Close the top of a robot vacuum's suction duct, which is an open ABS trough. Coordinates are mm left and rearward of the robot's centre, heights from the floor. The trough's rim is flat at height 68.6. Its outline wraps a circle of 17.6 mm radius about (−54, −8) and widens to a square end from −57 to −7, which finishes at 69.7 rearward. The 1.5 mm end wall has a slot from −54 to −10, open at the top and reaching down to 53.5; air should pass only below 60.5. The robot's deck lies at 70.3. The joint is permanent and airtight, with up to 4,000 Pa of suction inside. Make 200,000 a year.

ABS welds to the trough's ABS, so the joint needs neither screws nor a seal. The lid is a flat plate with the rim's own outline, which gives the weld its full width everywhere. Flat on flat, an ultrasonic weld, the usual choice at this volume, would have no ridge to melt. Even a ridge along the rim would leave the upright edges of the apron (below) open, as nothing presses them together. So the joint is a solvent weld, which closes both: bodied ABS cement all along the rim and down those edges, clamped until it holds. In one shift of 2,000 hours a year, 100 lids an hour are due; if each stays clamped for five minutes, nine jigs keep pace.

Only 1.7 mm is free under the deck, so the plate is 1.5 mm thick. Suction bends it most across the 47 mm inside the wide end: 0.004 × 47² / 8 = 1.1 N mm per mm of length, or 3 MPa, with a sag of about 0.4 mm.

An apron hangs from the plate into the end wall's slot and reaches down to 60.5 mm, so it becomes the upper edge of the air's opening. It is as thick as the wall and 0.1 mm narrower at each side, and it tapers slightly downward, so it drops in and locates the lid sideways. Nothing on the lid locates it fore and aft or stops it from turning, so the welding jig must hold it to the rim's outline. Cement on the rim alone wouldn't make the joint airtight: it doesn't reach the apron's upright edges, where two gaps of about 0.1 × 8.1 mm would stay open. So the slot's upright edges are coated too, from the rim down to 60.5, before the lid drops in. A thin solvent would leave these gaps open, but the bodied cement fills them, even the 0.2 mm at one side if the lid lies against the other. What squeezes out is wiped flush with the end wall. Plate and apron both draw straight from a two-part mould.

CAD program (FreeCAD, mm):

```python
"""Duct lid."""

import math
import FreeCAD as App
import Part
from FreeCAD import Vector

DRAFT = 0.6
BAY_Y = 67
BAY_WALL = 2.6
FAN = (-54, -8)
INLET_D = 28
DUCT_X = (-57, -7)
DUCT_Z = (59, 68.6)
MOUTH_Z = (53.5, 60.5)
DUCT_WALL = 1.5


def polar(angle, r, about=(0, 0)):
    return (about[0] + r * math.cos(math.radians(angle)), about[1] + r * math.sin(math.radians(angle)))


def heading(a, b):
    return math.degrees(math.atan2(b[1] - a[1], b[0] - a[0]))


def rect(x0, x1, y0, y1, z):
    return Part.makePolygon([Vector(x0, y0, z), Vector(x1, y0, z), Vector(x1, y1, z), Vector(x0, y1, z), Vector(x0, y0, z)])


def tangent(a, b):
    """The angle at which a belt leaves circle a (x, y, r) for circle b, going anticlockwise."""
    return heading(a, b) - math.degrees(math.acos((a[2] - b[2]) / math.dist(a[:2], b[:2])))


MOUTH_Y = BAY_Y + BAY_WALL + 0.1


def duct_outline(z):
    (x0, x1), r = DUCT_X, INLET_D / 2 + 3.6
    fan = (*FAN, r)
    right = (x1 - 2, BAY_Y - 6, 2)
    left = (x0 + 2, BAY_Y - 6, 2)
    a = tangent(fan, right)
    b = tangent(left, fan) % 360

    def at(p):
        return Vector(p[0], p[1], z)

    # the left tangent runs into the straight side just above the left circle's centre
    corner_y = FAN[1] + (r - (x0 - FAN[0]) * math.cos(math.radians(b))) / math.sin(math.radians(b))

    fan_start = at(polar(b, r, fan))
    fan_end = at(polar(a, r, fan))
    right_start = at(polar(a, 2, right))
    right_end = at((x1, BAY_Y - 6))
    corners = [right_end, at((x1, MOUTH_Y)), at((x0, MOUTH_Y)), at((x0, corner_y)), fan_start]

    edges = [
        Part.Arc(fan_start, at(polar((a + 360 + b) / 2, r, fan)), fan_end).toShape(),
        Part.LineSegment(fan_end, right_start).toShape(),
        Part.Arc(right_start, at(polar(a / 2, 2, right)), right_end).toShape(),
    ]
    edges += [Part.LineSegment(p, q).toShape() for p, q in zip(corners, corners[1:])]
    return Part.Wire(edges)


lid = Part.Face(duct_outline(DUCT_Z[1])).extrude(Vector(0, 0, DUCT_WALL))

# the apron; cement fills the 0.1 mm at each side
x0, x1 = DUCT_X[0] + 3.1, DUCT_X[1] - 3.1
y0, y1 = MOUTH_Y - DUCT_WALL, MOUTH_Y
inset = (DUCT_Z[1] - MOUTH_Z[1]) * math.tan(math.radians(DRAFT))
apron = Part.makeLoft([
    rect(x0 + inset, x1 - inset, y0 + inset, y1 - inset, MOUTH_Z[1]),
    rect(x0, x1, y0, y1, DUCT_Z[1]),
], True, True)

result = lid.fuse(apron).removeSplitter()
Part.show(result)
```
